The main plate of an L-shaped arm that carries a turntable with a 3,000 kg load.

Datum: the arm's axis at the carriage. Depth is measured square to that axis, and distance out along it, from the face of the carriage that holds the arm.
- At the root it closes a drum of radius 322, its outer face 180 out.
- Further out it carries the table on a face at depth 250, parallel to the axis. The table's axis is 1,075 out.
- There a spacer ring, 450 outside and 360 inside, is welded on. Eighteen M16 bolts on a 400 circle pass through plate and spacer and hold the table's bearing. A guard surrounds the spacer at a radius of 300 and runs on round the drive's pinion at a radius of 118, in one loop.
- A drive pad lies on the other side, centred 342 nearer the column. The heads of the drive's own screws stand out of it within a 208 circle. Outside that circle, eight M14 screws and two 12 mm dowels hold the pad to the plate; it swings about the first dowel to set the backlash of the teeth.
- Side plates follow its edges, about ±290 at the drum and ±276 beyond.
- Two webs, 25 mm thick and 350 apart, are welded under both bends.
- Hands must reach the cables inside the drum. A sheet cover closes this access, with three M6 screws on the drum's front and two on the slope.
- Bending near the root reaches 50 kN m.
- 20 a year.

Bending peaks where the drum turns into the beam, so no seam of this plate should lie there; the welds of side plates and webs run along the load. Even so, 28 MPa cross the side plates' seams and 17 the webs', reversing with each turn of the arm, so the weld toes at the bends are ground. Drum front, slope and table face are therefore one S355 plate, 20 mm thick, with two bends of 45 degrees and 45 mm inside radius. With the webs behind it, stress at the first bend is estimated at 120 MPa and has to be tested.

The beam's flat is 560 wide, which gives the side plates an edge to be welded to. Round the table it swells to a radius of 310, so that 10 mm of plate remains outside the guard for its weld. A 360 bore matches the spacer, and a 212 opening clears the drive's screw heads by 2 mm.

An opening 300 wide through drum front and slope gives access to the cables. It leaves solid plate on both sides of the first bend. The blank is laser-cut, bent and then normalised, before anything is welded to it. Side plates and webs are welded over the bends, and at a radius of 45 / 20 = 2.25 thicknesses EN 1993-1-8 allows that on a cold bend only up to 12 mm of plate. The plate is ordered as S355J2+N, which keeps its strength through this. The opening is cut only after bending: it ends 22 mm from the second bend, where its edge would bulge in the press. Screw holes are drilled after welding, so that distortion does not shift them. The pad's second dowel hole, 203 off the middle, is reamed through pad and plate together, once the backlash is set.

The model, in build123d:

```python
"""Arm skin. The drum's front, the slope and the beam's top: one plate with two bends.

z runs out along the arm's axis from the inner face of the drum's front, 160 from the carriage; x is the depth.
"""

import math
from typing import NamedTuple
from build123d import *

def sin(degrees):
    return math.sin(math.radians(degrees))


def cos(degrees):
    return math.cos(math.radians(degrees))


def tan(degrees):
    return math.tan(math.radians(degrees))


def circle(r, angles, centre=(0, 0)):
    return [(centre[0] + r * cos(a), centre[1] + r * sin(a)) for a in angles]


def spaced(count, start=0):
    return [start + 360 * k / count for k in range(count)]


def grid(xs, ys):
    return [(x, y) for x in xs for y in ys]


def both(value):
    return (-value, value)


TABLE_Y = 1075  # carriage to table axis
MODULE = 6
TABLE_TEETH = 94
PINION_TEETH = 20
PIN_D = 12
TABLE_INNER_BOLT_R = 200
TABLE_BOLTS = 18
TABLE_INNER_BOLTS = circle(TABLE_INNER_BOLT_R, spaced(TABLE_BOLTS, 10))
TABLE_PINION = (MODULE * (TABLE_TEETH + PINION_TEETH) / 2, 0)
BEVEL = 45
DRUM_R = 322
DRUM_FRONT = 180
DRUM_RIM, RIM_RUN_OUT = 4, 10  # its rounded front edge is ground as a chamfer
SKIN_T, SKIN_BEND_R, SKIN_BEND = 20, 45, 45
NECK_U = 140
TOP_U = 250
TOP_HALF = 280
NECK_V = math.sqrt(DRUM_R**2 - NECK_U**2)
BEND_TANGENT = SKIN_BEND_R * tan(SKIN_BEND / 2)
SLOPE_L = (TOP_U - NECK_U - BEND_TANGENT) / cos(SKIN_BEND) - 2 * BEND_TANGENT
TOP_START = DRUM_FRONT + (TOP_U - NECK_U - BEND_TANGENT) * tan(SKIN_BEND) + BEND_TANGENT
ARM_END = 1322
BULGE_R = 310
TOP_BORE = 360
WINDOW_R, WINDOW_SLOPE = 150, 70  # under the drum's cover
COVER_SCREWS, COVER_SLOPE_SCREWS = circle(219, (75, 180, 285)), grid((50,), both(181))
PAD_WINDOW = 212
PAD_ROWS = (-170, 203)
PAD_SCREWS, PAD_PINS = grid((-78, -26, 26, 78), PAD_ROWS), grid((0,), PAD_ROWS)
PITCH = {4: 0.7, 5: 0.8, 6: 1, 8: 1.25, 10: 1.5, 12: 1.75, 14: 2, 16: 2, 20: 2.5, 22: 1.5, 25: 1.5, 32: 1.5}
TAP_DRILL = {4: 3.3, 5: 4.2, 6: 5, 8: 6.8, 10: 8.5, 12: 10.2, 14: 12, 16: 14, 20: 17.5, 25: 23.5, 32: 30.5}
CLEARANCE = {4: 4.5, 5: 5.5, 6: 6.6, 8: 9, 10: 11, 12: 13.5, 14: 15.5, 16: 17.5}


class Holes(NamedTuple):
    """Like holes in one face, whose normal points out of the metal; depth is that of the full diameter."""

    face: Plane
    at: list
    d: float
    depth: float
    thread: float = 0
    thread_l: float = 0
    counterbore: tuple = ()
    countersink: float = 0
    reamed: bool = False
    fine_pitch: float = 0


def top(z):
    return Plane.XY.offset(z)


def seen_from(face, at):
    return [(x, -y) for x, y in at] if face.z_dir.Z < -0.99 else list(at)


def tapped(face, at, d, length, depth=None):
    return Holes(face, seen_from(face, at), TAP_DRILL[d], depth or length + 3 * PITCH[d], d, length)


def tapped_through(face, at, d, thickness):
    return tapped(face, at, d, thickness + 2 * PITCH[d], thickness + 4 * PITCH[d])


def clear(face, at, d, thickness, **more):
    return Holes(face, seen_from(face, at), CLEARANCE[d], thickness + 1, **more)


def reamed(face, at, d, depth):
    return Holes(face, seen_from(face, at), d, depth, reamed=True)


def section(*profile):
    """A half section of (radius, z) points, for a revolve about z."""
    with BuildSketch(Plane.XZ) as sketch:
        Polygon(*profile, align=None)
    return sketch.sketch


def drill(groups):
    for holes in groups:
        r = holes.d / 2
        mouth = [(r, 0)]
        if holes.thread:
            mouth = [(holes.thread / 2, 0), (holes.thread / 2, -holes.thread_l), (r, -holes.thread_l)]
        elif holes.counterbore:
            mouth = [(holes.counterbore[0] / 2, 0), (holes.counterbore[0] / 2, -holes.counterbore[1]), (r, -holes.counterbore[1])]
        elif holes.countersink:
            mouth = [(holes.countersink / 2, 0), (r, r - holes.countersink / 2)]
        with BuildPart(mode=Mode.PRIVATE) as tool:
            revolve(section((0, 0), *mouth, (r, -holes.depth), (0, -holes.depth - r / tan(59))), Axis.Z)
        with Locations(*[holes.face.location * Pos(x, y) for x, y in holes.at]):
            add(tool.part, mode=Mode.SUBTRACT)


def bend_axis(edge, t, r, angle):
    return Axis(edge.origin + edge.z_dir * (t + r), -edge.y_dir)


def after_bend(edge, t, r, angle):
    """The underside of the flat that follows a bend upward, which starts at the plane edge and runs along its x."""
    axis = bend_axis(edge, t, r, angle)
    turn = Axis((0, 0, 0), axis.direction)
    return Plane(axis.position + (edge.origin - axis.position).rotate(turn, angle), edge.x_dir.rotate(turn, angle), edge.z_dir.rotate(turn, angle))


def fold(edge, spans, t, r, angle):
    """Adds that bend, over the spans of the edge's y, and gives the next flat's plane."""
    for y0, y1 in spans:
        cut = Plane(edge.from_local_coords((0, (y0 + y1) / 2, t / 2)), edge.y_dir, edge.x_dir)
        revolve(Face.make_rect(y1 - y0, t, cut), bend_axis(edge, t, r, angle), angle)
    return after_bend(edge, t, r, angle)


def along(plane, distance):
    return Plane(plane.origin + plane.x_dir * distance, plane.x_dir, plane.z_dir)


def rectangle(x0, x1, y0, y1, radius=0, mode=Mode.ADD):
    with Locations(((x0 + x1) / 2, (y0 + y1) / 2)):
        if radius:
            RectangleRounded(abs(x1 - x0), abs(y1 - y0), radius, mode=mode)
        else:
            Rectangle(abs(x1 - x0), abs(y1 - y0), mode=mode)


def pierce(d, at):
    with Locations(*at):
        Circle(d / 2, mode=Mode.SUBTRACT)


def bevel(edge, land, t, angle=BEVEL):
    """Bevels a plate's top down to a land, along an edge at z = 0 that has the metal on its left."""
    run, slope = edge % 0, tan(angle)
    with BuildPart(mode=Mode.PRIVATE) as groove:
        with BuildSketch(Plane(edge @ 0, x_dir=(-run.Y, run.X, 0), z_dir=run)):
            Polygon((-1, land - slope), ((t + 1 - land) / slope, t + 1), (-1, t + 1), align=None)
        sweep(path=edge)
    add(groove.part, mode=Mode.SUBTRACT)


DRUM_START = math.degrees(math.acos(NECK_U / DRUM_R))
SKIN_SLOPE = after_bend(along(Plane.XY, NECK_U), SKIN_T, SKIN_BEND_R, SKIN_BEND)
SKIN_TOP = after_bend(along(SKIN_SLOPE, SLOPE_L), SKIN_T, SKIN_BEND_R, SKIN_BEND)
SKIN_TABLE_X = TABLE_Y - TOP_START  # the table's axis on the last flat


def beside_the_table(points):
    """Points of the gear pad, on the skin's last flat."""
    return [(SKIN_TABLE_X - TABLE_PINION[0] - x, -y) for x, y in points]


SKIN_HOLES = [
    tapped(top(SKIN_T), COVER_SCREWS, 6, 12),
    tapped(SKIN_SLOPE.offset(SKIN_T), COVER_SLOPE_SCREWS, 6, 12),
    clear(SKIN_TOP.offset(SKIN_T), [(SKIN_TABLE_X - x, y) for x, y in TABLE_INNER_BOLTS], 16, SKIN_T),
    tapped_through(SKIN_TOP.offset(SKIN_T), beside_the_table(PAD_SCREWS), 14, SKIN_T),
    *[reamed(SKIN_TOP.offset(SKIN_T), beside_the_table([pin]), PIN_D, SKIN_T + 1) for pin in PAD_PINS],
]


def skin_front():
    with BuildSketch() as sketch:
        Circle(DRUM_R)
        rectangle(NECK_U, DRUM_R, *both(DRUM_R), mode=Mode.SUBTRACT)
        Circle(WINDOW_R, mode=Mode.SUBTRACT)
        rectangle(0, NECK_U, *both(WINDOW_R), mode=Mode.SUBTRACT)
    return sketch.sketch


def skin_slope():
    with BuildSketch() as sketch:
        Polygon((0, -NECK_V), (SLOPE_L, -TOP_HALF), (SLOPE_L, TOP_HALF), (0, NECK_V), align=None)
        rectangle(-WINDOW_SLOPE, WINDOW_SLOPE, *both(WINDOW_R), 30, Mode.SUBTRACT)
    return sketch.sketch


def skin_top():
    with BuildSketch() as sketch:
        rectangle(0, ARM_END - TOP_START, *both(TOP_HALF))
        with Locations((SKIN_TABLE_X, 0)):
            Circle(BULGE_R)
        pierce(TOP_BORE, [(SKIN_TABLE_X, 0)])
        pierce(PAD_WINDOW, [(SKIN_TABLE_X - TABLE_PINION[0], 0)])
    return sketch.sketch


SKIN_SPANS = ([(-NECK_V, -WINDOW_R), (WINDOW_R, NECK_V)], [both(TOP_HALF)])


def drum_rim():
    """The line of the chamfer round the drum's front, which runs out before the neck."""
    start = DRUM_START + RIM_RUN_OUT
    with BuildLine(mode=Mode.PRIVATE) as rim:
        arc = CenterArc((0, 0), DRUM_R, start, 360 - 2 * start)
        for end, sense in ((0, -1), (1, 1)):
            Line(*[arc @ end, arc @ end + (arc % end) * sense * DRUM_R * tan(RIM_RUN_OUT)][::sense])
    return Wire(rim.edges())


with BuildPart() as skin:
    extrude(skin_front(), SKIN_T)
    bevel(drum_rim(), SKIN_T - DRUM_RIM, SKIN_T)
    slope = fold(along(Plane.XY, NECK_U), SKIN_SPANS[0], SKIN_T, SKIN_BEND_R, SKIN_BEND)
    extrude(slope * skin_slope(), SKIN_T)
    deck = fold(along(slope, SLOPE_L), SKIN_SPANS[1], SKIN_T, SKIN_BEND_R, SKIN_BEND)
    extrude(deck * skin_top(), SKIN_T)
    drill(SKIN_HOLES)

result = skin.part
```
